This lid closes a 3.5 litre water tank that is lifted out and carried to the sink. Measured from the centre of the mouth at the rim's top, the mouth is 130 x 239 mm with 15.5 mm corners, and its walls lean in by 0.6 degrees. Round it runs a seat 2.8 mm wide and 2 mm deep. At both ends the rim, which reaches 128.8 mm from the centre, has a notch 24 mm wide for a thumb, right through its thickness of 4.5 mm. A rubber band from 2 to 8 mm below the rim seals a 1.6 mm gap between lid and wall. A cover slides across the rim, so nothing may stand above it. A pump moves 0.3 litres a minute in or out, and the pressure must stay under 0.02 bar. Two go into each product, 200,000 a year.

Water, detergent and a thumb's pull are all that the lid meets, so unfilled polypropylene will do, moulded in one shot. It is a tray 9.5 mm deep with walls and floor of 2.5 mm. The plug is 126.8 x 235.8 mm at the top and has the mouth's own draft, which keeps the gap at 1.6 mm all the way down and gives the seal an even squeeze. But a smooth plug that narrows toward its foot has nothing to keep the band on it: a lid that is pulled out can leave its seal in the mouth. So a rounded lip runs along each of the four sides below the band, 1.3 mm high and 0.5 mm proud, which still clears the wall by 1.1 mm. The lips strip from the mould if its core leaves the tray first: the plug then gives way by 1 mm in its width of 126.8 mm, or 0.8%, and polypropylene bears several times that. They end short of the corners, which are too stiff to give way.

A 2 mm flange lies in the seat with 0.5 mm of play and ends flush with the rim. At each end a 20 mm ear reaches almost 6 mm out over the notch, which is open below, so that a thumb can push it up. One lengthwise rib stiffens the long floor and also stays flush. A 3 mm hole vents the tank: 5 cm³/s through 7 mm² is 0.7 m/s, which builds up almost no pressure.

CAD program (FreeCAD, mm):

```python
"""Tank lid, the right way up. The centre of the mouth at the rim's top lies at x 0, y 135, z 522.5."""

import math
import FreeCAD as App
import Part
from FreeCAD import Vector

DRAFT = 0.6  # degrees, on moulded walls along the pull; the flange, the ears, the lips and the vent have none


def rect(x0, x1, y0, y1, z, r=0):
    if not r:
        return Part.makePolygon([Vector(x0, y0, z), Vector(x1, y0, z), Vector(x1, y1, z), Vector(x0, y1, z), Vector(x0, y0, z)])
    up = Vector(0, 0, 1)
    return Part.Wire([
        Part.makeLine(Vector(x0 + r, y0, z), Vector(x1 - r, y0, z)),
        Part.makeCircle(r, Vector(x1 - r, y0 + r, z), up, 270, 360),
        Part.makeLine(Vector(x1, y0 + r, z), Vector(x1, y1 - r, z)),
        Part.makeCircle(r, Vector(x1 - r, y1 - r, z), up, 0, 90),
        Part.makeLine(Vector(x1 - r, y1, z), Vector(x0 + r, y1, z)),
        Part.makeCircle(r, Vector(x0 + r, y1 - r, z), up, 90, 180),
        Part.makeLine(Vector(x0, y1 - r, z), Vector(x0, y0 + r, z)),
        Part.makeCircle(r, Vector(x0 + r, y0 + r, z), up, 180, 270),
    ])


def around(centre, wide, long, z, r=0):
    return rect(centre[0] - wide / 2, centre[0] + wide / 2, centre[1] - long / 2, centre[1] + long / 2, z, r)


def lean(z0, z1):
    """How far a drafted wall leans in between z0 and z1."""
    return abs(z1 - z0) * math.tan(math.radians(DRAFT))


def plate(outline, height):
    return Part.Face(outline).extrude(Vector(0, 0, height))


DEPTH = 270
WALL = 3
MID = DEPTH / 2
LID_WALL = 2.5
TANK_TOP = 522.5
TANK_L = 244
TANK_W = 135
TUB_WALL = 2.5
LID_H, SEAL_T, LID_SEAT, LID_EAR = 9.5, 1.6, (2.8, 2), 10  # the seat's width and depth; half width of the ear
SEAL_FOOT = 8  # how far the seal reaches down from the rim's top
LIP_D, LIP_OUT, LIP_HALF = 1.4, 0.5, (45, 100)  # the lips that keep the seal on: diameter of their section, how far they stand out, half lengths at the ends and along the sides


def mouth_plan(inset, z):
    """The tank's mouth at height z, drawn in by inset."""
    inset += TUB_WALL
    return around((0, MID), TANK_W - 2 * inset, TANK_L - 2 * inset, z, 18 - inset)


def mouth_prism(inset, z0, z1):
    """The mouth's outline at height z0, drawn in by inset; its sides lean in by the draft towards z1."""
    return Part.makeLoft([mouth_plan(inset, z0), mouth_plan(inset + lean(z0, z1), z1)], True, True)


def rib(y0, y1, thick, z0, z1):
    """A drafted rib along y from y0 to y1, thick at its root z0."""
    d = lean(z0, z1)
    root = rect(-thick / 2, thick / 2, y0, y1, z0)
    tip = rect(-thick / 2 + d, thick / 2 - d, y0 + d, y1 - d, z1)
    return Part.makeLoft([root, tip], True, True)


RIM_REACH = MID - WALL - 0.25 - LID_WALL - 0.4
vent = 3

floor, seat = TANK_TOP - LID_H, TANK_TOP - LID_SEAT[1]
lip_z = TANK_TOP - SEAL_FOOT - LIP_D / 2
lip_inset = TUB_WALL + SEAL_T + lean(lip_z, TANK_TOP) + LIP_D / 2 - LIP_OUT  # of the lips' axes, which lie just inside the plug's face
lip_x, lip_y = TANK_W / 2 - lip_inset, TANK_L / 2 - lip_inset

plug = mouth_prism(SEAL_T, TANK_TOP, floor)
# the lips end short of the corners, so that they strip from the mould
lips = [Part.makeCylinder(LIP_D / 2, 2 * LIP_HALF[1], Vector(s * lip_x, MID - LIP_HALF[1], lip_z), Vector(0, 1, 0)) for s in (1, -1)]
lips += [Part.makeCylinder(LIP_D / 2, 2 * LIP_HALF[0], Vector(-LIP_HALF[0], MID + s * lip_y, lip_z), Vector(1, 0, 0)) for s in (1, -1)]
flange = plate(mouth_plan(0.5 - LID_SEAT[0], seat), LID_SEAT[1])
ears = plate(around((0, MID), 2 * LID_EAR, 2 * RIM_REACH - 1, seat, 3), LID_SEAT[1])

lid = plug.multiFuse(lips + [flange, ears]).removeSplitter()
lid = lid.cut(mouth_prism(SEAL_T + 2.5, TANK_TOP, floor + 2.5))
lid = lid.fuse(rib(19, DEPTH - 19, 2, floor + 2, TANK_TOP)).removeSplitter()
lid = lid.cut(Part.makeCylinder(vent / 2, 3, Vector(30, MID, floor)))

result = lid.removeSplitter()
Part.show(result)
```
